A soft, light hatch on a model aircraft needs a hard edge underneath, to hold its magnets and to be lifted by. The hatch is glued on top of this part, which drops into a 2 mm deep seat in the body. In mm from the nose tip (x sideways, y aft), the seat follows the rounded nose and leading edge to about (±92, 186), then an edge in line with (±105, 176), which lies outside the body, through (±70, 201) to (±67, 441), where its corners have a 12 mm radius. Four magnets, 10 across and 2 thick, sit at (±46, 114) and (±56, 422) and must touch their partners in the body below; each pair pulls 12 N. Fingers reach under the edge at (±44, 21). A pack 35 wide stands up through it from y=31 to 174, electronics up to x=±40 from there to y=340, and leads run out aft. A tongue 32 wide passes down at y=22 to 28. Yearly need: 6,000.

The seat is 2 mm deep and the magnets are 2 mm thick, so a flat 2 mm sheet brings both magnet faces flush and lets them touch. Plywood takes glue well and doesn't crumble under fingertips. A laser cuts the whole outline and the 10.3 mm magnet holes in one go, without a tool.

The frame is U-shaped. It is open at the back, so it lifts clear of the leads instead of catching them. The opening is 116 mm wide beside the electronics, which leaves legs of 9 to 12 mm. Toward both pairs of magnets it narrows, to keep wood all round their holes: at least 3 mm in front and nearly 5 mm at the back. Inner corners have a 4 mm radius. Round the nose the edge stands slightly proud of the body, so fingers catch the wood and not the foam above it.

The part in build123d (millimetres):

```python
"""Canopy rim. The plywood frame under the canopy's edge. It carries the upper magnets, and fingers in the belly's recesses lift the canopy by it."""

import math
from bisect import bisect
from build123d import *

GAP = 0.15
LEADING_EDGE = [(0, 0), (20, 6), (30, 15), (37, 28), (44, 52), (53, 97), (59, 124), (67, 148), (77, 168), (93, 187),
                (112, 205), (134, 224), (184, 268), (258, 322), (340, 375), (480, 459)]  # x, y
CANOPY_EDGE = [(105, 176), (70, 201), (67, 441)]
CANOPY_CORNER = 12
DECK_LINE_Y = 431
PLY = 2
RIM_PROUD = 0.7
RIM_OPENING = [(17, 20), (26, 31), (34, 66), (38, 120), (58, 170), (58, 402), (46, 414), (46, 450)]  # half of it; open behind, so that it lifts clear of the leads
MAGNET_D = 10
MAGNETS = [(46, 114), (56, 422)]
HANDS = (1, -1)


def fair(rows, u, column=1):
    """A column's value at u, on a fair curve through the rows that never overshoots them."""
    us, vs = [r[0] for r in rows], [r[column] for r in rows]
    steps = [b - a for a, b in zip(us, us[1:])]
    rates = [(b - a) / h for a, b, h in zip(vs, vs[1:], steps)]
    inner = [3 * (g + h) / ((2 * h + g) / p + (h + 2 * g) / q) if p * q > 0 else 0 for p, q, g, h in zip(rates, rates[1:], steps, steps[1:])]
    slopes = [rates[0], *inner, rates[-1]]
    i = min(max(bisect(us, u) - 1, 0), len(us) - 2)
    h, t = steps[i], (u - us[i]) / steps[i]
    return (1 - t) ** 2 * ((1 + 2 * t) * vs[i] + t * h * slopes[i]) + t * t * ((3 - 2 * t) * vs[i + 1] + (t - 1) * h * slopes[i + 1])


def edge_y(x):
    """The leading edge, which rounds into the nose."""
    return fair([(a, math.sqrt(b)) for a, b in LEADING_EDGE], abs(x)) ** 2


def whole(half):
    """A symmetric outline from its left half, listed front to back."""
    return [*half, *((-x, y) for x, y in reversed(half))]


def grown(corners, by):
    """An anticlockwise outline, moved outward."""
    points = [Vector(p) for p in corners]
    normals = [(b - a).normalized().cross(Vector(0, 0, 1)) for a, b in zip(points, points[1:] + points[:1])]
    moved = [p + (m + n) * (by / (1 + m.dot(n))) for p, m, n in zip(points, normals[-1:] + normals, normals)]
    return [(p.X, p.Y) for p in moved]


CANOPY_OUTLINE = whole([(CANOPY_EDGE[0][0], -12), *CANOPY_EDGE])


def magnet_places():
    return [(hand * x, y) for x, y in MAGNETS for hand in HANDS]


(far_x, far_y), kink, corner = CANOPY_EDGE
edge = [(x, edge_y(x)) for x in (0, 11, 20, 27, 33, 39, 44, 49, 54, 59, 65, 72, 80, 90, far_x)]
edge = grown([*edge, *((-x, y) for x, y in reversed(edge[1:]))], RIM_PROUD + 0.15)[:len(edge) - 1] + [edge[-1]]
with BuildPart() as rim:
    with BuildSketch():
        with BuildLine():
            for k in range(0, len(edge) - 2, 2):
                ThreePointArc(*edge[k:k + 3])
            Polyline(edge[-1], (far_x, corner[1] + 1), (0, corner[1] + 1), edge[0])
        make_face()
        mirror(about=Plane.YZ)
        with BuildSketch(mode=Mode.INTERSECT) as limit:
            Polygon(*grown(CANOPY_OUTLINE, -GAP), align=None)
            fillet([v for v in limit.vertices() if v.Y > DECK_LINE_Y], CANOPY_CORNER)
        with BuildSketch(mode=Mode.SUBTRACT) as opening:
            Polygon(*whole(RIM_OPENING), align=None)
            fillet(opening.vertices(), 4)
        with Locations(*magnet_places()):
            Circle(MAGNET_D / 2 + GAP, mode=Mode.SUBTRACT)
    extrude(amount=PLY)

result = rim.part
```
